The arm's last flange has to carry an electric screwdriver, square to the flange's axis. The flange face is z = 0.

It follows ISO 9409-1-50-4-M6: a 63 mm face, a centring recess of 31.5 mm that is 6.5 deep, four M6 threads on a 50 mm circle, and a 6 mm pin hole on that circle midway between two threads. The screwdriver's body is a 36 mm cylinder, with its axis at z = 66, passing over the pin hole. A separate cap, 24 mm wide along the tool, closes over the far side with two M5 screws, 24.5 mm either side of the tool's axis.

Driving gives 3 N m of reaction about the tool. Everything on the flange may weigh 5 kg together. After a tool change the bit must come back to the same place. People work beside it, so no sharp edges. We make 4,000 a year.

The tool has to return to its place, so one round fit centres the bracket and one pin clocks it. A 31.46 mm pilot, 3 mm long, enters the recess. A diamond pin is pressed into a 5.98 mm hole and enters the flange's pin hole. Being relieved toward the pilot, it cannot fight it.

Those round features suit a lathe, so the blank is turned from 63 mm 6061-T6 bar. Milling then leaves an 8 mm plate and a neck 24 mm thick, as wide as the cap. The four M6 screws stand beside the neck, with 0.7 mm between it and their heads, so a straight key reaches them before the screwdriver goes in. Once clamped, its body covers them, but leaves 34 mm above their heads for the short arm of an L-key. At a tool change, bracket and screwdriver must come off as one, for nothing in the saddle sets how far the bit reaches.

At the top a 36 mm half bore forms the saddle. Its flat faces stop 0.5 mm short of the tool's axis, so the cap grips the body before the faces meet. The M5 threads are 12 mm deep, with 4 mm of metal between thread and bore.

People work beside it, and milling would leave the plate's upper rim and the edges of neck and saddle sharp. So these have a 0.5 mm chamfer. On the plate it begins 1 mm outside the M6 heads, whose seats stay whole. The pilot and the plate's lower rim have 0.4 mm from the lathe. Powder coating finishes it in red. Pilot, flange face, pin hole, saddle, threads and the seats of the M6 heads must be masked: even 0.06 mm of powder would make the pilot 31.58 mm, too big for its recess, and under the heads it would creep and let the screws slacken.

CAD program (FreeCAD, mm):

```python
"""Tool bracket."""

import math
import FreeCAD as App
import Part
from FreeCAD import Vector

PITCH = {2: 0.4, 3: 0.5, 4: 0.7, 5: 0.8, 6: 1, 8: 1.25}
TAP_DRILL = {3: 2.5, 4: 3.3, 5: 4.2, 6: 5, 8: 6.8}
CLEARANCE = {2: 2.2, 3: 3.4, 4: 4.5, 5: 5.5, 6: 6.6, 8: 9}
LEAD_IN = 0.4
EDGE_BREAK = 0.5  # of cut edges that a hand meets
SLIP = 0.02  # off the radius of a spigot
DOWEL_GRIP = 0.02  # a pressed dowel's hole is reamed so much under size


class FLANGE:  # ISO 9409-1-50-4-M6
    boss_r = 31.5
    recess_r = 15.75
    bolt_r = 25
    pin_d = 6


class BRACKET:
    t = 8
    pilot = 3
    reach = 66
    height = 24
    screw_y = 24.5
    thread = 12
    gap = 1


class DRIVER:
    r = 18  # its body's radius


X, Y, Z = Vector(1, 0, 0), Vector(0, 1, 0), Vector(0, 0, 1)


def on_circle(r, degrees, z=0):
    return Vector(r * math.cos(math.radians(degrees)), r * math.sin(math.radians(degrees)), z)


def bolt_circle(r, count, z=0):
    return [on_circle(r, (k + 0.5) * 360 / count, z) for k in range(count)]


def polygon_face(points):
    return Part.Face(Part.makePolygon(points + points[:1]))


def drill(d, depth, at):
    return Part.makeCylinder(d / 2, depth, at, -Z)


def drilled_depth(size, depth):
    return depth + 2 * PITCH[size]


def tap(size, depth, at):
    return [drill(size, depth, at), drill(TAP_DRILL[size], drilled_depth(size, depth), at)]


BRACKET_TOP = BRACKET.reach - BRACKET.gap / 2
BRACKET_SCREWS = [(0, BRACKET.screw_y), (0, -BRACKET.screw_y)]


def bracket_blank():
    """Pilot and round blank."""
    pilot, r = FLANGE.recess_r - SLIP, FLANGE.boss_r
    profile = [
        (0, -BRACKET.pilot),
        (pilot - LEAD_IN, -BRACKET.pilot),
        (pilot, -BRACKET.pilot + LEAD_IN),
        (pilot, 0),
        (r - LEAD_IN, 0),
        (r, LEAD_IN),
        (r, BRACKET_TOP - EDGE_BREAK),
        (r - EDGE_BREAK, BRACKET_TOP),
        (0, BRACKET_TOP),
    ]
    return polygon_face([Vector(x, 0, z) for x, z in profile]).revolve(Vector(), Z, 360)


def bracket_neck():
    """What milling leaves of the round blank. It starts inside the plate, so that the chamfer of the plate's rim ends at its flanks."""
    r, half, low = FLANGE.boss_r, BRACKET.height / 2, BRACKET.t / 2
    flat = half - EDGE_BREAK
    length = r + 2
    section = [
        (-half, low),
        (half, low),
        (half, BRACKET_TOP - EDGE_BREAK),
        (flat, BRACKET_TOP),
        (-flat, BRACKET_TOP),
        (-half, BRACKET_TOP - EDGE_BREAK),
    ]
    neck = polygon_face([Vector(x, -length, z) for x, z in section]).extrude(Y * (2 * length))
    corner = flat + math.sqrt(r ** 2 - flat ** 2)
    diamond = polygon_face([Vector(corner, 0, 0), Vector(0, corner, 0), Vector(-corner, 0, 0), Vector(0, -corner, 0)])
    return neck.common(diamond.extrude(Z * (BRACKET.reach + 1)))  # chamfers the four upright edges


def milled_away():
    """All above the plate and the chamfer of its rim, but for the neck."""
    r, t = FLANGE.boss_r, BRACKET.t
    profile = [
        (0, t),
        (r - EDGE_BREAK, t),
        (r + 1, t - EDGE_BREAK - 1),
        (r + 1, BRACKET_TOP + 1),
        (0, BRACKET_TOP + 1),
    ]
    above = polygon_face([Vector(0, y, z) for y, z in profile]).revolve(Vector(), Z, 360)
    return above.cut(bracket_neck())


def saddle():
    """The driver's seat, with chamfers of the saddle's ends."""
    r, end = DRIVER.r, BRACKET.height / 2
    profile = [
        (-end - 1, 0),
        (-end - 1, r + EDGE_BREAK + 1),
        (-end + EDGE_BREAK, r),
        (end - EDGE_BREAK, r),
        (end + 1, r + EDGE_BREAK + 1),
        (end + 1, 0),
    ]
    face = polygon_face([Vector(x, 0, BRACKET.reach + z) for x, z in profile])
    return face.revolve(Vector(0, 0, BRACKET.reach), X, 360)


def saddle_mouth():
    """Chamfers the edges between the saddle and the flat faces beside it."""
    r = DRIVER.r + EDGE_BREAK
    profile = [(r + 1, BRACKET_TOP + 1), (r - 2, BRACKET_TOP - 2), (2 - r, BRACKET_TOP - 2), (-r - 1, BRACKET_TOP + 1)]
    face = polygon_face([Vector(-BRACKET.height, y, z) for y, z in profile])
    return face.extrude(X * (2 * BRACKET.height))


bracket = bracket_blank().cut(milled_away())
bracket = bracket.cut(saddle())
bracket = bracket.cut(saddle_mouth())

above_plate = Z * (BRACKET.t + 1)
holes = [drill(CLEARANCE[6], BRACKET.t + 2, at + above_plate) for at in bolt_circle(FLANGE.bolt_r, 4)]
holes.append(drill(FLANGE.pin_d - DOWEL_GRIP, BRACKET.t + 2, Vector(-FLANGE.bolt_r, 0, 0) + above_plate))
for x, y in BRACKET_SCREWS:
    holes += tap(5, BRACKET.thread, Vector(x, y, BRACKET_TOP))
for hole in holes:
    bracket = bracket.cut(hole)

result = bracket
Part.show(result)
```
